Three of these link a pallet shuttle's travel motor, by way of a long shaft, to its wheels. One sits on the motor and two on wheel axles. Distances are in mm from the end that faces the motor or the wheel.

- Mating pinion: module 2, 20°, 23 teeth, at 60 centres; its teeth span 11 to 31, or 0.5 further on the motor.
- Shafts: Ø20, with 6 × 6 × 25 keys centred at 15 on the axles and 13.5 on the motor.
- On the axles, the shaft ends at 29.5 and a screwed washer clamps the stack. On the motor, nothing holds the gear endways.
- A chain on the axles reaches to 5; its links' inner edge is at radius 22.6.
- Peak torque 105 N·m at about 180 rpm, both ways, with small backlash.
- −40 to +50 °C, greased.
- 600 a year.

Centres of 60 mm with a 23-tooth pinion of module 2 leave 37 teeth. At 105 N·m the tooth force is 105/0.037 = 2.8 kN. On an 18 mm face that presses the flanks with roughly 1,100 MPa, too much for a through-hardened steel. So the gear is 16MnCr5, hobbed, case-hardened and ground.

The face is 2 mm narrower than the pinion's and stays covered if the shafts shift endways a little.

A hub, Ø34 × 12 mm, slips inside the chain's links and holds the teeth 7 mm clear of the chain. The overall length of 30 mm stands 0.5 mm past the axle's end, which lets the washer clamp. For the motor, the hub has a set-screw hole a quarter turn from the keyway. The other two gears use the same screw.

Teeth are thinned by 0.06 mm, half of the pair's 0.12 mm backlash.

CAD program (CadQuery, mm):

```python
"""Cross gear."""

import math
import cadquery as cq

LEAD = 0.5  # lead-in chamfer of every fit
key_width, in_hub = 6, 2.8  # DIN 6885


def polar(radius, angle):
    return radius * math.cos(math.radians(angle)), radius * math.sin(math.radians(angle))


module, teeth, face, hub_d, hub_l, bore = 2, 37, 18, 34, 12, 20
BACKLASH = 0.12


def gear_teeth(module, teeth, face):
    """Involute teeth of 20 degrees, one of them on +x."""
    pitch_r = module * teeth / 2
    base, tip, root = pitch_r * math.cos(math.radians(20)), pitch_r + module, pitch_r - 1.25 * module

    def half_width(r):
        pressure = math.acos(min(1, base / r))
        at_pitch = (math.pi * module - BACKLASH) / (4 * pitch_r)
        return math.degrees(at_pitch + math.tan(math.radians(20)) - math.radians(20) - math.tan(pressure) + pressure)

    step, start = 360 / teeth, max(base, root)
    radii = [start + (tip - start) * (i / 5) ** 1.5 for i in range(6)]
    outline = cq.Workplane("XY").moveTo(*polar(start, -half_width(start)))
    for a in [step * i for i in range(teeth)]:
        rising, falling = ([polar(r, a + side * half_width(r)) for r in radii] for side in (-1, 1))
        outline = (
            outline.spline(rising[1:], includeCurrent=True)
            .threePointArc(polar(tip, a), falling[-1])
            .spline(falling[-2::-1], includeCurrent=True)
        )
        foot, next_foot = polar(root, a + half_width(start)), polar(root, a + step - half_width(start))
        if start > root:
            outline = outline.lineTo(*foot)
        outline = outline.threePointArc(polar(root, a + step / 2), next_foot)
        if start > root:
            outline = outline.lineTo(*polar(start, a + step - half_width(start)))
    return outline.close().extrude(face)


length = hub_l + face

# The blank: hub from z = 0, then the rim
hub = cq.Workplane("XY").circle(hub_d / 2).extrude(hub_l).faces("<Z").edges().chamfer(LEAD)
wheel = (
    gear_teeth(module, teeth, face)
    .translate((0, 0, hub_l))
    .union(hub)
    .faces(">Z")
    .workplane(origin=(0, 0, 0))
    .hole(bore)
    .edges(cq.selectors.RadiusNthSelector(0))
    .chamfer(LEAD)
)

keyway = cq.Workplane("XY").box(bore / 2 + in_hub, key_width, 2 * length, centered=(False, True, True))
set_screw = cq.Workplane("XZ", origin=(0, 0, hub_l / 2)).circle(3).extrude(-hub_d)

result = wheel.cut(keyway).cut(set_screw)
```
